- Takes the full thrust of a ball screw, 7,000 N either way, into the frame of a linear axis.
- Coordinates: x outward from the frame's end, y from centre, z from the base.
- Thrust bearing, 34 outside, from x = 4.5 to 24.5 at z = 25; its inner ring turns. A threaded lid, M36 × 1.5 and 12 long, clamps the outer ring from outside.
- Four M5 × 40 screws at (y, z) = (±48.5, 44), (±47.5, 7), 13.5 into the frame. Dowels, 4 mm, at (±15, 4.5), projecting 8.
- Cover screws M4 × 40 at (±13.25, 45.3), 10.5 into the cover.
- Strip guides 19.8 × 46.3 × 13.5 at y = ±33, z = 24.25, adjustable 4 mm from x = 0 by 2.9 screws in 6.4 bosses at y = ±43, heads seated at x = 26.
- Snap-in caps, 11 across and 2.5 deep, cover those heads at (±41, 25), flush with x = 32; their barbs, 11.6 across, sit 1.5 to 2.5 below that face.
- A buffer ring, 30/20, hits the inner face.
- The block mustn't touch the base.
- Dry workshop; 1,500 a year.

Thrust decides this block. Inward, it lands on a shoulder 4.5 mm thick, relieved 1 mm deep at 26 mm diameter so that the inner ring turns free. Outward, it goes through the lid's thread to the four M5 screws: 7,000 / 4 / 14.2 mm² = 123 MPa each.

I mill it from 6061-T6 bar, with the 34 mm seat and the M36 × 1.5 thread cut in one set-up so that the lid presses squarely. Bearing and lid end at x = 36.5, so a central boss rises to 37 mm; the rest stays at 32 mm.

The guide pockets, 17.5 mm deep, hold a 13.5 mm guide and its 4 mm of movement. Open corners let a key reach the M5 heads. The 4.02 mm dowel holes slip over their pins, so the bearing returns to its axis after a repair. The underside is raised 0.2 mm off the base.

The part in build123d (millimetres):

```python
"""Bearing block."""

import math
from build123d import *

HEIGHT = 49.5
EDGE_R = 0.8
AXIS_Z = 25
SLOT_Y = 33
TOP_SCREW, LOW_SCREW, DOWEL_AT, COVER_SCREW = (48.5, 44), (47.5, 7), (15, 4.5), (13.25, 45.3)  # y, z
DOWEL_D = 4
DOWEL_FIT = 0.02
LUG_Z = 46
BUFFER_BORE = 20
FIXED = (10, 34, 20)
FIXED_X = 4.5
BLOCK_W = 109
BLOCK_T = 32
BOSS_T = 37
BOSS_Y = 25
RAMP = 40
RAMP_R = 5
BLOCK_LIFT = 0.2  # the block stands clear of the base, so that only the frame bears on it
CORNER_X, CORNER_R, COVER_SCREW_X, DOWEL_SINK = 26.5, 6, 29.5, 6
LEAD_IN = 0.4
SHOULDER = (26, 1)
DOWEL_X = 10
LID_D = 36
LID_SUNK = 0.5
LID_CHAMFER = 1.2
LID_PITCH = 1.5
LID_NOSE = 3
CAP_Y, CAP_D, CAP_L, CAP_X, CAP_CHAMFER = 41, 11, 2.5, 26, 0.4
BARB_L = 1
CAP_GROOVE = 11.8
POCKET, POCKET_DEEP, POCKET_R, LOBE_D = (20, 46.5), 17.5, 3.2, 7  # a strip guide slides in it
RETURN_Z = 2.5
LOOP_Z = (LUG_Z + RETURN_Z) / 2
GUIDE_SCREW_Y = 43
RUN_OUT, TAP_LEAD = 2, 3  # pitches of core hole under a blind thread, and of a tap's lead
CLEAR = {3: 3.4, 4: 4.5, 5: 5.5}
HEAD_SINK = 7.5  # for M4
ABOVE, BELOW = (Align.CENTER, Align.CENTER, Align.MIN), (Align.CENTER, Align.CENTER, Align.MAX)


def pair(y, z):
    return [(-y, z), (y, z)]


CORNER_SCREWS = pair(*TOP_SCREW) + pair(*LOW_SCREW)
LID_L = BOSS_T - LID_SUNK - FIXED_X - FIXED[2]
LID_THREAD = LID_SUNK + LID_L - LID_NOSE - 1 + TAP_LEAD * LID_PITCH
LID_CORE = LID_THREAD + RUN_OUT * LID_PITCH


def sink(d, depth):
    """A flat-bottomed hole under each current location."""
    Cylinder(d / 2, depth, align=BELOW, mode=Mode.SUBTRACT)


def lead_in(d, size=LEAD_IN):
    """A chamfer on the mouth of the hole under each current location."""
    Cone(d / 2, d / 2 + size, size, align=BELOW, mode=Mode.SUBTRACT)


def block_plan():
    """An end block from above, with its raised boss."""
    foot = BOSS_Y + (BOSS_T - BLOCK_T) / math.tan(math.radians(RAMP))
    with BuildSketch() as plan:
        Polygon((0, 0), (BOSS_T, 0), (BOSS_T, BOSS_Y), (BLOCK_T, foot), (BLOCK_T, BLOCK_W / 2), (0, BLOCK_W / 2), align=None)
        fillet(plan.vertices().filter_by_position(Axis.Y, BOSS_Y, foot), RAMP_R)
        mirror(about=Plane.XZ)
    return plan.sketch


def end_block(face):
    """The block before its bearing seat and lid thread are cut; the boss ends at face."""
    with BuildPart() as block:
        extrude(block_plan(), HEIGHT, dir=(0, 0, 1))
        with BuildSketch(Plane.YZ), Locations((0, BLOCK_LIFT)):
            RectangleRounded(BLOCK_W, HEIGHT - BLOCK_LIFT, EDGE_R, align=ABOVE[1:])
        extrude(amount=face, mode=Mode.INTERSECT)
        with BuildSketch(Plane.YZ.offset(CORNER_X)):  # open corners for the screw heads
            for y, z in CORNER_SCREWS:
                with Locations((y + math.copysign(CORNER_R, y), z + math.copysign(CORNER_R, z - AXIS_Z))):
                    RectangleRounded(4 * CORNER_R, 4 * CORNER_R, CORNER_R)
        extrude(amount=BLOCK_T, mode=Mode.SUBTRACT)
        with BuildSketch(Plane.YZ):  # pockets for the strip guides
            with Locations(*pair(SLOT_Y, LOOP_Z)):
                RectangleRounded(*POCKET, POCKET_R)
            with Locations(*pair(GUIDE_SCREW_Y, LOOP_Z)):
                Circle(LOBE_D / 2)
        extrude(amount=POCKET_DEEP, mode=Mode.SUBTRACT)
        with Locations(Plane.YZ.offset(BLOCK_T)):
            with Locations(*CORNER_SCREWS):
                Hole(CLEAR[5] / 2)
            with Locations(*pair(GUIDE_SCREW_Y, LOOP_Z)):
                Hole(CLEAR[3] / 2)
            with Locations(*pair(CAP_Y, AXIS_Z)):
                sink(CAP_D, BLOCK_T - CAP_X)
                lead_in(CAP_D, CAP_CHAMFER)
                with Locations((0, 0, BARB_L - CAP_L)):
                    sink(CAP_GROOVE, BARB_L)
        with Locations(Plane.YZ.offset(face)):
            with Locations(*pair(*COVER_SCREW)):
                CounterBoreHole(CLEAR[4] / 2, HEAD_SINK / 2, face - COVER_SCREW_X)
            with Locations(*pair(*DOWEL_AT)):
                CounterBoreHole((DOWEL_D + DOWEL_FIT) / 2, DOWEL_SINK / 2, face - DOWEL_X)
            with Locations((0, AXIS_Z)):
                Hole(BUFFER_BORE / 2)
    return block.part


with BuildPart() as block:
    add(end_block(BOSS_T))
    with Locations(Plane.YZ.offset(BOSS_T)), Locations((0, AXIS_Z)):
        sink(FIXED[1], BOSS_T - FIXED_X)  # H7
        sink(SHOULDER[0], BOSS_T - FIXED_X + SHOULDER[1])  # clear of the inner ring
        sink(LID_D - LID_PITCH, LID_CORE)
        sink(LID_D, LID_THREAD)  # M36 x 1.5
        lead_in(LID_D, LID_CHAMFER)

result = block.part
```
